- Carries part of the heat of two chips from the back of a circuit board to a metal lid, and holds the board down on its ledges.
- Lid: flat raised face, 6.6 x 10.6, parallel to the board.
- Gap between board and that face once closed: 1.15, with casting scatter.
- Heat at the chips: about 1.8 W, of which this path takes a smaller share.
- It stays on the lid while the lid is turned over and swung shut.
- No current may pass from board to lid.
- -40 to 85 °C at the lid; 200,000 a year.

Scatter in the gap rules out a hard spacer. Silicone filled with ceramic insulates, conducts about 5 W/mK and sticks to the lid by its own tack.

Sheet of 1.5 mm is squeezed to 1.15 mm, or 23%. That keeps contact when the gap varies and gives the push that seats the board.

At 6 x 10 mm the pad leaves 0.3 mm of the raised face free all round. Its resistance is 1.15/(5 x 59.5) x 1000 = 3.9 K/W, enough for a secondary path. A steel-rule die cuts it, with corners of 0.8 mm radius.

The model, in OpenSCAD:

```openscad
// Thermal pad.

$fn = 96;

PAD_L = 6;
PAD_W = 10;
PAD_R = 0.8;
PAD_T = 1.5;

linear_extrude(height = PAD_T)
    offset(r = PAD_R)
        square([PAD_L - 2 * PAD_R, PAD_W - 2 * PAD_R], center = true);
```
